Two hundred cushions a year are wanted for the toe strap of a walking exoskeleton's foot plate. The strap is 25 mm wide and arches over the patient's shoe between two anchors 124 apart; its inside is 66 above them, with 42 mm corners, and a ratchet draws its two halves together. Each half is held to the ratchet by an M4 button screw from below, which with its washer stands 3.2 mm under the strap. The cushion lies under both halves but is sewn to one only, or the ratchet couldn't tighten them. It spreads the strap's pressure over the shoe, and is rubbed and flexed at every step.

A ratchet can pull a narrow strap hard, so the pad is made wider than the webbing: 44 mm against 25, which leaves 9.5 mm of cushion beyond each edge. It is 8 mm neoprene foam, which doesn't fray, so its cut edges need no binding. Under the ratchet's two screws 5 mm would be too thin: heads and washers sink in 3.2 mm and would leave 1.8 mm between steel and shoe, a hard spot over the toes. 8 mm leaves 4.8 mm there.

It is cut flat, about 165 mm long, and takes its curve from the strap. That length covers the top of the arch and both corners, so the strap's edge doesn't dig in where it turns down. The corners are rounded to 15 mm, because square ones would curl up and catch.

The part in build123d (millimetres):

```python
"""Toe pad, drawn bent. The origin is the middle of its upper face, 66 above the strap's anchors; y runs across the foot.
Its straight ends are drawn up to 3 mm past the strap's inside; in use they follow the strap."""

import math
from build123d import *

WEBBING = 2
STRAP_W = 38
FOAM_T = 8  # the ratchet's screw heads and washers sink 3.2 into it
PAD_CORNER = 12
FOOT_W = 124
FOOT_STRAP_R = 42
TOE_PAD_W = 44


def path(corners, close=False):
    """Lines through the corners (x, y), with an arc at each (x, y, radius)."""
    points, spans = [Vector(*c[:2]) for c in corners], []
    for k, (corner, p) in enumerate(zip(corners, points)):
        if len(corner) == 2:
            spans.append((p, None, p))
            continue
        a, b = (points[k - 1] - p).normalized(), (points[(k + 1) % len(points)] - p).normalized()
        half = math.radians(a.get_angle(b)) / 2
        reach = corner[2] / math.tan(half)
        spans.append((p + a * reach, p + (a + b).normalized() * corner[2] * (1 / math.sin(half) - 1), p + b * reach))
    edges = []
    for (start, middle, end), after in zip(spans, spans[1:] + spans[:close]):
        if middle is not None:
            edges.append(Edge.make_three_point_arc(start, middle, end))
        if (after[0] - end).length > 1e-6:
            edges.append(Edge.make_line(end, after[0]))
    return edges


def outline(*corners):
    return Face(Wire(path(corners, close=True)))


def oblong(x0, x1, y0, y1, *radius):
    return outline((x0, y0, *radius), (x1, y0, *radius), (x1, y1, *radius), (x0, y1, *radius))


def level(axis, at):
    """The sketch plane across an axis; it reads (y, z), (x, z) or (x, y)."""
    return {"x": Plane.YZ.offset(at), "y": Plane.XZ.offset(-at), "z": Plane.XY.offset(at)}[axis]


def round_corners(pad, thickness, radius=PAD_CORNER):
    """The four square corners of a cut pad."""
    def square(edge):
        a, b = (face.normal_at(edge @ 0.5) for face in pad.faces() if edge in face.edges())
        return a.dot(b) < 0.5
    fillet([e for e in pad.edges() if abs(e.length - thickness) < 0.001 and square(e)], radius)


def band(place, moves, width=STRAP_W, thickness=WEBBING):
    """Webbing that leaves the place along x, with its width along z. moves: lengths, and between them bends (angle, radius of its middle) or diagonal folds (angle, radius, slant)."""
    slants = [0, *(sum(move[2:]) if isinstance(move, tuple) else 0 for move in moves), 0]
    w, t, lengths = width / 2, thickness / 2, []
    for move, before, slant, after in zip(moves, slants, slants[1:], slants[2:]):
        if not isinstance(move, tuple):
            a, b = (w * math.tan(math.radians(v)) for v in (before, after))
            lengths.append(place * Solid.extrude(level("y", -t) * outline((-a, -w), (move - b, -w), (move + b, w), (a, w)), (0, thickness, 0)))
            place *= Pos(move, 0)
            continue
        (angle, r), way, half = move[:2], math.copysign(1, move[0]), w / math.cos(math.radians(slant))
        fold, rise = place * Pos(0, way * r) * Rot(0, slant, -90 * way), r * math.radians(abs(angle)) * math.tan(math.radians(slant))
        section = level("y", 0) * oblong(r - t, r + t, -half, half)
        if slant:
            helix = Edge.make_helix(abs(rise * 360 / angle), abs(rise), r, lefthand=angle * rise < 0).rotate(Axis.X, 180 * (rise < 0))
            lengths.append(fold * Solid.sweep(section, helix, is_frenet=True))
        else:
            lengths.append(fold * Solid.revolve(section, abs(angle), Axis((0, 0, 0), (0, 0, way))))
        place = fold * Pos(0, 0, rise) * Rot(0, 0, angle) * fold.inverse() * place
    return lengths


width = TOE_PAD_W
wrap = 70

with BuildPart() as pad:
    for k in (-1, 1):
        add(band(Pos(0, 0, -FOAM_T / 2) * Rot(0, 0, 90 * k) * Rot(90, 0, 0), [FOOT_W / 2 - FOOT_STRAP_R, (-wrap, FOOT_STRAP_R - FOAM_T / 2), 16], width, FOAM_T))
    round_corners(pad.part, FOAM_T, 15)

result = pad.part
```
